What it does: fixes the top of a front landing leg under a spraying drone's frame corner.

- Datum: the point where the leg's axis meets the corner's flat underside.
- Leg: 28 mm aluminium tube with a 2 mm wall, leaning 27° from square to that face.
- Corner: four M4 threads in a 48 x 14 mm rectangle. Its centre lies 23 mm from the datum, toward the side to which the leg leans on its way down; the 48 mm side is square to the lean.
- Landing: 525 N up the leg, with 55 N m of sideways bending at the top.
- A bent leg must be replaceable in the field with hand tools.
- Fertiliser, mud and daily washing.
- 4,000 a year.

A slanting socket under a flat flange would waste most of a milled block. It casts well, so it is A380 from a die, with the socket bored afterwards.

The tube enters 34 mm into a 28.1 mm bore and stands on a floor 10 mm below the datum. The landing force therefore goes into the casting by contact, and the screws only keep the leg from pulling out or turning. Three M4 screws do that, two from one side and one from the other, at different heights.

The flange is 60 x 59 x 5 mm. The leg leans in under the screw pattern, but the screws stand 24 mm to each side of its axis, so a key still reaches them past the socket. They go in before the leg's three screws and come out after them: the head of the single leg screw stands 23.3 mm out from the axis, and a straight 3 mm key to the flange screw beside it needs the room from 22.5 mm on. Across 48 mm, the bending pulls each of two screws by 55 / 0.048 / 2 = 570 N, well within an M4.

CAD program (build123d, mm):

```python
"""Front skid mount. The origin is the datum; Z runs up the leg's axis, so the flange slopes by 27°, falling toward -Y."""

import math
from build123d import *

X = Vector(1, 0, 0)
Z = Vector(0, 0, 1)
SIDES = (1, -1)
DRAFT = 1.5
PITCH = {3: 0.5, 4: 0.7, 5: 0.8, 6: 1.0, 8: 1.25, 10: 1.5, 12: 1.0}  # ISO metric coarse, and M12 x 1 for hose fittings
FRAME_Z, FRAME_SLOPE = 556, 13
PIN_X, PIN_Y, PIN_LEAN = 253, 300, 6
PIN_RISE = PIN_Y * math.tan(math.radians(FRAME_SLOPE))
GLUE = 0.1
SKID_D = 28
LEG_SPLAY = 10.5
LEG_RAKE = (-19, 21)
KNEE_WAY = (3, 4)
SOCKET_L, SOCKET_R, SOCKET_STOP, FLANGE_W, FLANGE_T, FLANGE_SHIFT = 44, 18.5, 10, 60, 5, (23, -5)
SOCKET_SCREWS = [(1, -19), (1, -36), (-1, -28)]
ARMS = [(-1, -1), (1, -1), (1, 1), (-1, 1)]  # side and end of motors 1 to 4
HINGES = [Pos(s * PIN_X, e * PIN_Y, FRAME_Z - e * PIN_RISE) * Rot(PIN_LEAN, 0, 0) for s, e in ARMS]


def spot(at, x=0, y=0, z=0):
    return (at * Pos(x, y, z)).position


def way(at, direction=Z):
    return spot(at, *direction) - at.position


def anticlockwise(points):
    return points[::1 if sum(a[0] * b[1] - a[1] * b[0] for a, b in zip(points, points[1:] + points[:1])) > 0 else -1]


def outline(points, r=0, plane=Plane.XY):
    """A face through (u, v) or (u, v, corner radius); r rounds the other corners."""
    face = Face(Wire.make_polygon([p[:2] for p in anticlockwise(points)]))
    for p in points:
        if radius := p[2] if len(p) > 2 else r:
            face = face.fillet_2d(radius, [face.vertices().sort_by_distance(p[:2])[0]])
    return plane * face


def oblong(u0, u1, v0, v1):
    return [(u0, v0), (u1, v0), (u1, v1), (u0, v1)]


def centred(u, v):
    return oblong(-u / 2, u / 2, -v / 2, v / 2)


def inset(points, by):
    """An anticlockwise outline, moved in."""
    moved = []
    for a, b, c in zip(points[-1:] + points, points, points[1:] + points[:1]):
        m, n = (Z.cross(Vector(q[:2]) - Vector(p[:2])).normalized() for p, q in ((a, b), (b, c)))
        moved.append(tuple(Vector(b[:2]) + (m + n) * (by / (1 + m.dot(n))))[:2])
    return moved


def drafted(points, *heights, plane=Plane.XY, r=0, draft=DRAFT):
    """An outline drawn out of its plane to one height or to two, narrowing by the draft."""
    points, wires = anticlockwise(points), []
    turns = [(Vector(b[:2]) - Vector(a[:2])).cross(Vector(c[:2]) - Vector(b[:2])).Z for a, b, c in zip(points[-1:] + points, points, points[1:] + points[:1])]
    for h in sorted((0, *heights)):
        by = abs(h) * math.tan(math.radians(draft))
        radii = [(radius := p[2] if len(p) > 2 else r) and max(radius - by * math.copysign(1, turn), 0.2) for p, turn in zip(points, turns)]
        wires.append(outline([(*p, c) for p, c in zip(inset(points, by), radii)], plane=plane.offset(h)).outer_wire())
    return Solid.make_loft(wires, ruled=True)


def post(at, d, length, along=Z, draft=0):
    plane = Plane(at, z_dir=along)
    return Solid.make_cone(d / 2, d / 2 - length * math.tan(math.radians(draft)), length, plane) if draft else Solid.make_cylinder(d / 2, length, plane)


def turned(profile):
    """A body of revolution about Z through (radius, height)."""
    return Solid.revolve(outline(profile, plane=Plane.XZ), 360, Axis.Z)


def hole(at, along, d, depth, **more):
    """A drilled hole. tap: the length of its thread; ream: it is reamed; blind: it ends in the drill's point."""
    return dict(at=Vector(at), along=Vector(along), d=d, depth=depth, **more)


def drilled(holes):
    """What drills, taps and reamers take away."""
    cuts = []
    for h in holes:
        r = (h["d"] - PITCH[h["d"]] if "tap" in h else h["d"]) / 2
        thread = [(h["d"] / 2, h["tap"]), (r, h["tap"]), (r, h["depth"])] if h.get("tap", h["depth"]) < h["depth"] else [(h["d"] / 2, h["depth"])]
        cuts.append(Plane(h["at"], z_dir=h["along"]) * turned([(0, -1), (h["d"] / 2, -1), *thread, (0, h["depth"] + 0.6 * r * h.get("blind", 0))]))
    return cuts


def cut(*shapes):
    add(list(shapes), mode=Mode.SUBTRACT)


def leg_way(splay, rake):
    return way(Rot(rake, 0, 0) * Rot(0, -splay, 0), -Z)


TOP_WAYS = [leg_way(LEG_SPLAY, LEG_RAKE[0]), leg_way(*KNEE_WAY)]
MOUNT_TILTS = [w.get_angle(-way(HINGES[0])) for w in TOP_WAYS]
FLANGES = [Rot(tilt, 0, 0) * Pos(0, -shift, 0) for tilt, shift in zip(MOUNT_TILTS, FLANGE_SHIFT)]
FLANGE_BOLTS = [(s * 24, y) for s in SIDES for y in (-7, 7)]


def skid_mount_holes(end):
    return ([hole(spot(FLANGES[end], x, y), way(FLANGES[end], -Z), 4.5, FLANGE_T + 1) for x, y in FLANGE_BOLTS]
            + [hole((s * (SOCKET_R + 1), 0, z), X * -s, 4, 9, tap=9) for s, z in SOCKET_SCREWS])


def skid_mount_casting(end):
    top, sheer = Plane(FLANGES[end]), FLANGE_T / math.cos(math.radians(MOUNT_TILTS[end]))
    plan = oblong(-FLANGE_W / 2, FLANGE_W / 2, min(-14, FLANGE_SHIFT[end] - 22), 22 + FLANGE_SHIFT[end])
    with BuildPart() as p:
        add(post((0, 0, -SOCKET_L), 2 * SOCKET_R - 2, SOCKET_L + 12, draft=-1))
        add(drafted(centred(2 * SOCKET_R + 3, 11), -SOCKET_L - 12, plane=Plane.XY.offset(12), r=1.5, draft=1))
        split(bisect_by=top.offset(-1), keep=Keep.BOTTOM)
        loft([outline(plan, 12, top), Pos(0, 0, -sheer) * outline(inset(plan, 0.07), 11.93, top)], ruled=True)
        cut(post((0, 0, -SOCKET_L), SKID_D - 0.6, SOCKET_L - SOCKET_STOP, draft=1), post((0, 0, -SOCKET_STOP - 1), SKID_D - 3, 25, draft=2))
    return p.part


end = 0

with BuildPart() as p:
    add(skid_mount_casting(end))
    cut(post((0, 0, -SOCKET_L), SKID_D + GLUE, SOCKET_L - SOCKET_STOP), *drilled(skid_mount_holes(end)))

result = p.part
```
